This is the palm-side shell of a powered artificial hand; 120 are needed a year. Datum: centre of the wrist face, x toward the thumb, y toward the fingertips, z out of the palm (mm).

- Chassis: M2 screws rise through it at (-23, 38), (28.5, 27.3), (-15.9, 82.5) and (18.2, 84.5). Its top there is z 3.2, as is a rib at x 0 to 2.2, y 31 to 70.
- Wrist: the shell starts at y 11.7 and continues a 51 mm collar.
- A 10 mm motor lies along x from -23 to 4, at y 24, z 0.75. It turns the thumb's shaft in a metal block, y 18.8 to 30, whose top is round, with radius 8.4 about x 17, z 10.
- The thumb root needs an oval, x 3.5 to 45, y 29 to 69, clear, except round its shaft behind y 31.5 and along its cable.
- Finger roots, 15.4 wide, pivot at x -27, -8.7, 9.6, 27.9, y 98 to 101.5 and z 1. From each a 10.4 mm wide metal knuckle housing, its top at z 1.2, runs back into the shell through a 1.5 mm foam gasket.
- The thumb's cable runs forward from a post at x 17, y 60.8, z 10.
- A 0.8 mm silicone skin covers the outside and the lower rim; the seam is at z -0.9.
- Load: 100 N on any thumb-sized spot.

A closed hand shape with a well, bosses and a cable duct would need a complicated mould, which 120 a year can't repay. Powder-printed PA12 needs none.

The 100 N decides the roof. It is 2.5 mm thick from z 6.2 up, just above the motor's top at 5.75, except over the thumb shaft's block, where it thins to about 1 mm, with the metal 0.3 mm below. Beside the motor and chassis there is less room, so the skirt is 1 mm, as are the well's walls. Two 5 mm posts at y 33 and 62 stand on the chassis rib. One post under the whole load rests on 10.6 mm² of the 2.2 mm wide rib: 100 / 10.6 = 9 MPa.

The roll into the well needs the roof's thickness too. With the skirt's thin wall only about 0.8 mm would be left there. Half the load, carried 2 mm to the well's wall over 15 mm of rim, would bend that with 6 × 50 × 2 / (15 × 0.8²) = 63 MPa, and printed PA12 breaks at about 48. So the roll is thickened inward to 2.5 mm, which brings the stress down to 6 MPa. Because it slopes, its underside lies 1.2 mm deeper than the roof's inset alone would put it.

Four 5.8 mm bosses meet the chassis and have 3 mm holes, 5 mm deep, for heat-set M2 inserts. The duct over the thumb's cable is open below, so the shell lifts off without disturbing the cable. Nine 2.4 mm holes key the silicone to the roof. The rim stops at z -0.1, which leaves 0.8 mm for the skin's lip.

The part in build123d (millimetres):

```python
"""Palm cover."""

from bisect import bisect
from functools import cache
from itertools import accumulate
from math import cos, dist, pi, radians, sin
from build123d import *

PRINT_PLAY = 0.3  # of metal in a printed hole or slot
MODULE = 0.5
TEETH = 25
WORM_PITCH_D = 6
PITCH_R, WHEEL_R, WHEEL_ROOT_R = (MODULE * (TEETH + more) / 2 for more in (0, 2, -2.5))
CENTRES = PITCH_R + WORM_PITCH_D / 2
HOUSING_W = 10.4
DRUM_R = 7
BARREL_BOTTOM = -CENTRES - HOUSING_W / 2
BARREL_CHAMFER, CHIN = 2.6, (3, -11.8)
CAP_T = 0.3
TAIL_TOP = 0.2
FINGER_PITCH, LITTLE_X, KNUCKLE_Z = 18.3, -27, 1
SHORT, MEDIUM, LONG = (25, 29), (29.5, 36), (32, 39)  # knuckle to middle joint, middle joint to tip
FINGERS = {  # size, knuckle's y, fan, flexion as drawn
    "little": (SHORT, 98, 8.5, 8), "ring": (MEDIUM, 99, 5, 7), "middle": (LONG, 100, 0.5, 10), "index": (MEDIUM, 101.5, -4.5, 11)}
TANG_END = 16
SKIN_T = 1.2
SKIN_ANCHOR = (2.4, TANG_END + 3.6)  # diameter of the holes through which the silicone locks to the cover; the second number isn't used here
ROOT_HALF = 7.7
HOOD_TOP = 8.8
ROOT_EAR_R = 6.8
SLOT_FLOOR, CLEFT_W, CLEFT_Y = -5.3, 4, 0.5
SWING_X = 17
SWING_Z = 10
THUMB_Y = 48
THUMB_WALL = 1
SWING_WORM_Y = 24
BASE_FACE = 30
BASE_BOSS_R = 8.4
BASE_BACK = SWING_WORM_Y - HOUSING_W / 2
POST_Y = (56.8, 60.8)
POST_R = 4
RAIL_X = (9, 15)
RAIL_STEP = (50, 4)
PALM_ROWS = [  # y, x from and to, z from and to, z of the widest line, fullness: little-finger side, thumb side, back
    (11.7, -25.2, 25.4, -25.3, 25.3, 0, 2, 2, 2), (19, -25.6, 29.8, -24.6, 25, 1, 2.1, 2.6, 2.4), (31, -29, 35.6, -23.5, 25.4, 2, 2.1, 4.6, 3),
    (46, -32.5, 37.4, -22.6, 22.6, 1, 2.2, 3.8, 3.5), (62, -34.7, 38, -21.6, 17, -2, 2.6, 3, 3.8), (78, -35.7, 37.7, -19.4, 14.2, -3, 3, 3, 4),
    (90, -35.8, 37.4, -17.4, 12.4, -4, 3.2, 3.2, 4), (99, -35.6, 36.8, -16.4, 5, -5.5, 4, 4, 4), (104.5, -35.2, 36.2, -15.8, -0.6, -7.5, 4, 4, 4),
    (108.6, -33.8, 34.8, -13.6, -4.4, -8.5, 4, 4, 4)]
KNUCKLE_SKEW, SKEW_FROM = 0.064, 50  # the knuckle row advances toward the index finger
PALM_WALL = 1.8
PALM_SKIN_T = 0.8
SEAM_Z = -0.9
PALM_ROOF, ROOF_START = 3.3, 6.2  # the palm's wall, with its skin, above that height; the skirt beside chassis and motor and the well's walls are thinner
SEAL_LIP, SEAL_SQUEEZE = 0.8, 0.2  # the skin turns in under the palm cover's rim, and is the seam's gasket
PALM_ANCHORS = [(x, y) for x in (-16, -4) for y in (20, 50, 78)] + [(12, 20), (10, 78), (26, 80)]
GASKET_T, GASKET_FITTED, GASKET_Y = 1.5, 1.05, -HOOD_TOP - 0.5  # closed-cell EPDM round each knuckle housing and along the well's floor, which the covers squeeze by 30%
PALM_RIM = (46.4, 13.4)  # bore and end of the rim inside the covers' wrist edge
RECESS_X, RECESS_Y, RECESS_CENTRES, RECESS_FLARE_R = (3.5, 45), (29, 69), (14, 24), 14  # upright walls that clear the thumb's whole sweep
RIM_BLEND = (8, 5)  # width and depth over which the palm rolls into the well in front of the thumb
ROLL_DROP = 1.2  # the roll slopes, so its underside lies deeper by this, which makes it as thick as the roof
ARCH_R, ARCH_END, HOOD_R = 5.4, 39, (9.6, 16)  # way for the spindle, and the cone that shuts off the swing drive
HOOD_FACE, BEAD_W = BASE_FACE + PRINT_PLAY + THUMB_WALL, 1.2  # the skin lines the arch with a bead
DUCT_MOUTH, DUCT_L, DUCT_DROP = POST_Y[1] - SEAL_SQUEEZE, 11, 6  # covers the thumb's harness from the post to the well's front wall
COVER_SCREWS = [(-23, 38), (28.5, 27.3), (-15.9, 82.5), (18.2, 84.5)]
COVER_BOSS_D = 5.8
CHASSIS_TOP = 3.2
FLOOR_UNDER = -2.9
HEEL_TOP = -4.8
DAM_X = (0, 2.2)
PALM_POSTS, PALM_POST_D = [(sum(DAM_X) / 2, y) for y in (33, 62)], 5  # the palm cover's roof stands on the chassis's middle rib


def polar(r, angle, about=(0, 0)):
    return about[0] + r * cos(radians(angle)), about[1] + r * sin(radians(angle))


def across(y):
    """The plane square to the hand's length at y; a sketch on it reads (x, z), and its normal points to the wrist."""
    return Plane.XZ.offset(-y)


def outline(points, radius=0):
    """A polygon face, its corners rounded by radius; a point's third number is its own radius."""
    with BuildSketch(mode=Mode.PRIVATE) as sketch:
        area = sum(a[0] * b[1] - a[1] * b[0] for a, b in zip(points, [*points[1:], points[0]]))
        Polygon(*[p[:2] for p in points[::1 if area > 0 else -1]], align=None)
        for p in points:
            if r := p[2] if len(p) > 2 else radius:
                fillet(sketch.vertices().sort_by_distance((p[0], p[1], 0))[0], r)
    return sketch.sketch.face()


def block(x0, x1, y0, y1, z0, z1):
    return Solid.make_box(x1 - x0, y1 - y0, z1 - z0, Plane((x0, y0, z0)))


def rod_y(d, y0, y1, x=0, z=0):
    return Solid.make_cylinder(d / 2, y1 - y0, Plane((x, y0, z), z_dir=(0, 1, 0)))


def rod_z(d, z0, z1, x=0, y=0):
    return Solid.make_cylinder(d / 2, z1 - z0, Plane((x, y, z0)))


def turned(profile):
    """A solid of revolution about z from (diameter, z) points."""
    return Solid.revolve(Plane.XZ * outline([(d / 2, z) for d, z in profile]), 360, Axis.Z)


def section(y, x0, x1, z0, z1, mid, n_left, n_right, n_back, skew=0, count=8):
    """A closed curve across y, widest at height mid; fullness 2 is an ellipse, 6 nearly square."""
    points = []
    for quarter, (n, high) in enumerate(((n_back, mid - z0), (n_right, z1 - mid), (n_left, z1 - mid), (n_back, mid - z0))):
        fine = []
        for k in range(91):
            c, s = polar(1, 90 * (quarter - 1) + k)
            r = (abs(c) ** n + abs(s) ** n) ** (-1 / n)
            x = (x0 + x1) / 2 + (x1 - x0) / 2 * r * c
            fine.append(Vector(x, y + skew * x, mid + high * r * s))
        run = [0, *accumulate((b - a).length for a, b in zip(fine, fine[1:]))]
        for k in range(count):
            i = bisect(run, at := run[-1] * k / count) - 1
            points.append(fine[i] + (fine[i + 1] - fine[i]) * ((at - run[i]) / (run[i + 1] - run[i])))
    return Wire([Edge.make_spline(points, periodic=True, parameters=list(range(len(points) + 1)))])


def even(rows, count, place):
    """Rows at even steps along the skin, on curves through the given ones that never overshoot: a loft through uneven sections bulges."""
    steps = [dist(place(a), place(b)) for a, b in zip(rows, rows[1:])]
    rates = [[(v - u) / step for u, v in zip(a, b)] for a, b, step in zip(rows, rows[1:], steps)]
    slopes = [rates[0], *([2 * p * q / (p + q) if p * q > 0 else 0 for p, q in zip(a, b)] for a, b in zip(rates, rates[1:])), rates[-1]]
    run, spaced = [0, *accumulate(steps)], []
    for i in range(count):
        k = min(bisect(run, s := run[-1] * i / (count - 1)), len(steps)) - 1
        t, h = (s - run[k]) / steps[k], steps[k]
        spaced.append([(1 + 2 * t) * (1 - t) ** 2 * a + t * (1 - t) ** 2 * h * p + t * t * (3 - 2 * t) * b + t * t * (t - 1) * h * q
                       for a, b, p, q in zip(rows[k], rows[k + 1], slopes[k], slopes[k + 1])])
    return spaced


KNUCKLES = [Pos(LITTLE_X + k * FINGER_PITCH, y, KNUCKLE_Z) * Rot(0, 0, fan) for k, (_, y, fan, _) in enumerate(FINGERS.values())]
CLEFTS = [tuple((a.position + b.position) / 2)[:2] for a, b in zip(KNUCKLES, KNUCKLES[1:])]


def palm_body(wall=0):
    """The palm's outside, or with a wall the room in it."""
    wires = []
    for k, (y, x0, x1, z0, z1, *rest) in enumerate(even(PALM_ROWS, 20, lambda row: (row[0], row[4]))):
        skew = KNUCKLE_SKEW * sin(pi / 2 * min(max((y - SKEW_FROM) / 40, 0), 1)) ** 2
        wires.append(section(y - (wall / 3 if k == 0 else 0), x0 + wall, x1 - wall, z0 + wall, z1 - wall, *rest, skew))
    return Solid.make_loft(wires)


def round_top(r):
    """An upright outline, in (x, z), whose top is round about the thumb's spindle."""
    return outline([(SWING_X - r, HEEL_TOP), (SWING_X + r, HEEL_TOP), (SWING_X + r, SWING_Z + r, r - 0.2), (SWING_X - r, SWING_Z + r, r - 0.2)])


def harness_duct(inset=0):
    """Begins as the post's outline, and falls toward the fingers to pass under the well's rim"""
    return Solid.extrude(across(DUCT_MOUTH) * round_top(POST_R - inset), (0, DUCT_L, -DUCT_DROP))


def thumb_recess(grow=0):
    """The oval well in which the thumb's root swings; its front wall rounds off into the side of the hand."""
    near_x, far_x = RECESS_CENTRES
    near, far = THUMB_Y - RECESS_Y[0] + grow, RECESS_Y[1] - THUMB_Y + grow
    left, flare, flare_y = RECESS_X[0] - grow, RECESS_FLARE_R - grow, RECESS_Y[1] + RECESS_FLARE_R
    with BuildPart(mode=Mode.PRIVATE) as well:
        with BuildSketch(Plane.XY.offset(FLOOR_UNDER)):
            with BuildLine():
                CenterArc((far_x, flare_y), flare, 270, 90)
                EllipticalCenterArc((far_x, THUMB_Y), far_x - left, far, start_angle=90, arc_size=90)
                EllipticalCenterArc((near_x, THUMB_Y), near_x - left, near, start_angle=180, arc_size=90)
                Polyline((near_x, THUMB_Y - near), (RECESS_X[1], THUMB_Y - near), (RECESS_X[1], flare_y), (far_x + flare, flare_y))
            make_face()
        extrude(amount=40)
        crown, foot = HOOD_FACE - grow, RECESS_Y[0] - 0.1 - grow
        add(Pos(SWING_X, 0, SWING_Z) * Rot(-90, 0, 0) * Rot(0, 0, 90) * turned([(0, foot), (2 * HOOD_R[1], foot), (2 * HOOD_R[0], crown), (0, crown)]), mode=Mode.SUBTRACT)
        add(block(SWING_X, RECESS_X[1], foot, crown, -5, CHASSIS_TOP + THUMB_WALL - grow), mode=Mode.SUBTRACT)  # sill over the chassis's screw pad
    return well.part


@cache
def rim_blend(inset):
    """What is taken off the well's rim: most in front of the thumb, fading toward the side of the hand and toward the wrist."""
    (near_x, far_x), (width, depth), palm, sections = RECESS_CENTRES, RIM_BLEND, palm_body(inset), []
    rim = Wire([Edge.make_ellipse(x - RECESS_X[0], abs(y - THUMB_Y), Plane((x, THUMB_Y, 0)), *arc) for x, y, arc in ((far_x, RECESS_Y[1], (90, 180)), (near_x, RECESS_Y[0], (180, 235)))]
               + [Edge.make_circle(RECESS_FLARE_R, Plane((far_x, RECESS_Y[1] + RECESS_FLARE_R, 0)), 270, 295)])

    def on_palm(point, above):
        return max((hit for hit, _ in palm.find_intersection_points(Axis(point, (0, 0, 1)))), key=lambda hit: hit.Z) + (0, 0, above)

    for k in range(13):
        edge, out = rim @ (k / 12), (rim % (k / 12)).cross(Vector(0, 0, 1))
        out *= 1 if out.dot(edge - (SWING_X, THUMB_Y, 0)) > 0 else -1
        drop = (depth + inset / 2) * (1 - (k / 6 - 1) ** 2)
        curve = [on_palm(edge + out * (share * width - 0.4), 0.1 - drop * (1 - share) ** 3) for share in (0, 0.2, 0.5, 1)]
        sections.append(Wire([Edge.make_spline(curve, parameters=[0, 0.3, 0.6, 1]), *Wire.make_polygon([curve[0], *(p + (0, 0, 2 * depth) for p in curve[::3]), curve[-1]], close=False).edges()]))
    return Solid.make_loft(sections)


def housing_section(grow=0):
    """The knuckle housing's outline where it passes the covers."""
    side, top, bottom, corner = HOUSING_W / 2 + grow, TAIL_TOP + grow, BARREL_BOTTOM - grow, BARREL_CHAMFER + grow * (2 - 2 ** 0.5)
    half = [(side - corner, bottom), (side, bottom + corner), (side, top)]
    return outline(half + [(-x, z) for x, z in half[::-1]], grow)


def finger_slots():
    """Room for each finger's root and its housing; the outer two are open sideways."""
    half, slots = ROOT_HALF + 0.4, []
    for k, knuckle in enumerate(KNUCKLES):
        x0, x1 = -half - 5 * (k == 0), half + 5 * (k == len(KNUCKLES) - 1)
        with BuildPart(mode=Mode.PRIVATE) as slot:
            with BuildSketch(Plane.YZ.offset(x0)):
                add(outline([(-HOOD_TOP - 0.5, SLOT_FLOOR, 2), (20, SLOT_FLOOR), (20, 25), (-HOOD_TOP - 0.5, 25)]))
                Circle(ROOT_EAR_R + 0.4)
            extrude(amount=x1 - x0)
        with BuildPart(mode=Mode.PRIVATE) as barrel:
            side, bottom, front = HOUSING_W / 2 + 0.3, BARREL_BOTTOM - 0.3, DRUM_R + CAP_T + 0.3
            with BuildSketch(Plane.YZ):
                add(outline([(-16, TAIL_TOP + 0.2), (-16, bottom), (CHIN[0] + 0.2, bottom), (front, CHIN[1] - 0.2), (front, TAIL_TOP + 0.2)]))
            extrude(amount=side, both=True)
            with BuildSketch(across(front + 1)):
                add(barrel_chamfers(side, bottom))
            extrude(amount=30, mode=Mode.SUBTRACT)
            with BuildSketch(across(GASKET_Y + 0.2)):  # the gasket's seat
                add(housing_section(GASKET_FITTED))
            extrude(amount=GASKET_T + 0.4)
        slots += [knuckle * slot.part, knuckle * barrel.part]
    for x, y in CLEFTS:
        slots.append(Solid.extrude(Pos(x, y, -25) * outline([(-CLEFT_W / 2, CLEFT_Y, 1.8), (CLEFT_W / 2, CLEFT_Y, 1.8), (CLEFT_W / 2, 7.6, 3), (6, 11), (-6, 11), (-CLEFT_W / 2, 7.6, 3)]), (0, 0, 50)))
    return slots


def knuckle_line(y, right, left):
    """Plan points at y in each finger's frame, from x = right beside the index to x = left beside the little finger."""
    def at_x(x, a, b):
        return x, a[1] + (b[1] - a[1]) * (x - a[0]) / (b[0] - a[0])

    points = [tuple((knuckle * Pos(side * ROOT_HALF, y, 0)).position)[:2] for knuckle in KNUCKLES[::-1] for side in (1, -1)]
    return [at_x(right, *points[:2]), *points[1:-1], at_x(left, *points[-2:])]


def palm_room(wall, kept):
    """The room in a cover, up to the knuckles, without the wrist's rim and the other solids that are kept."""
    line = knuckle_line(-HOOD_TOP - 1.8, 50, -50)
    with BuildPart(mode=Mode.PRIVATE) as room:
        add(palm_body(wall))
        with BuildSketch():
            add(outline([*line, (-50, 130), (50, 130)]))
        extrude(amount=40, both=True, mode=Mode.SUBTRACT)
        for solid in (rod_y(70, 0, PALM_RIM[1]) - rod_y(PALM_RIM[0], 0, PALM_RIM[1]), *kept):
            add(solid, mode=Mode.SUBTRACT)
    return room.part


def arch(grow, bottom):
    """The way through the well's rear wall for the thumb's spindle and rail."""
    left, right, crown, rail, knee = SWING_X - ARCH_R - grow, SWING_X + ARCH_R + grow, SWING_Z + ARCH_R + grow, RAIL_X[0] - PRINT_PLAY - grow, RAIL_STEP[1] + PRINT_PLAY + 0.4 * grow
    return outline([(rail, bottom), (right, bottom), (right, crown, 5 + grow), (left, crown, 5 + grow), (left, knee + left - rail), (rail, knee)])


def arch_bead():
    """The skin's bead round the arch, which presses on the thumb base"""
    bead = across(HOOD_FACE) * (arch(BEAD_W, SEAM_Z - SEAL_SQUEEZE) - arch(0, -5)).face()
    return Solid.extrude(bead, (0, BASE_FACE - SEAL_SQUEEZE - HOOD_FACE, 0))


@cache
def palm_hollows():
    """Inside the palm cover: its room, the duct, the relief over the thumb base's boss, and the arch over the thumb's spindle"""
    roof = block(-50, 50, PALM_RIM[1], 130, ROOF_START, 40) - palm_body(PALM_ROOF)
    posts = [rod_z(d, CHASSIS_TOP, 40, *at) for d, places in ((COVER_BOSS_D, COVER_SCREWS), (PALM_POST_D, PALM_POSTS)) for at in places]
    return [palm_room(PALM_WALL, [roof, thumb_recess(THUMB_WALL), Pos(0, 0, -ROLL_DROP) * rim_blend(PALM_ROOF), *posts]), harness_duct(THUMB_WALL),
            Solid.extrude(across(SWING_WORM_Y) * round_top(BASE_BOSS_R + PRINT_PLAY), (0, BASE_BACK - PRINT_PLAY - SWING_WORM_Y, 0)),
            Solid.extrude(across(ARCH_END) * arch(0, -5), (0, BASE_FACE - 2.5 - ARCH_END, 0))]


def palm_side(inset, bottom):
    """The palm above bottom, still solid, with the fingers' slots and the thumb's well."""
    with BuildPart(mode=Mode.PRIVATE) as side:
        add(palm_body(inset))
        add(block(-50, 50, PALM_ROWS[0][0], 130, bottom, 40), mode=Mode.INTERSECT)
        for solid in (*finger_slots(), thumb_recess() - harness_duct(), rim_blend(inset)):
            add(solid, mode=Mode.SUBTRACT)
    return side.part


def palm_anchors():
    """Where the skin locks through the cover, runs down the clefts to its lip, and ends the duct in a bead that presses on the post"""
    return [*[rod_z(SKIN_ANCHOR[0], CHASSIS_TOP, 40, *at) for at in PALM_ANCHORS], *[block(x - CLEFT_W, x + CLEFT_W, y + CLEFT_Y - SKIN_T, y + 10, -5, 40) for x, y in CLEFTS],
            block(SWING_X - POST_R - 1, SWING_X + POST_R + 1, POST_Y[0], POST_Y[1] + BEAD_W, -5, SWING_Z + POST_R + 0.5)]


def barrel_chamfers(side, bottom):
    return [outline([(s * (side + 1), bottom + BARREL_CHAMFER + 1), (s * (side - BARREL_CHAMFER - 1), bottom - 1), (s * (side + 1), bottom - 1)]) for s in (-1, 1)]


with BuildPart() as cover:
    add(palm_side(PALM_SKIN_T, SEAM_Z + SEAL_LIP))
    for solid in (*palm_hollows(), *palm_anchors(), arch_bead()):
        add(solid, mode=Mode.SUBTRACT)
    for x, y in COVER_SCREWS:
        add(rod_z(3, CHASSIS_TOP, CHASSIS_TOP + 5, x, y), mode=Mode.SUBTRACT)  # for heat-set inserts

result = cover.part
```
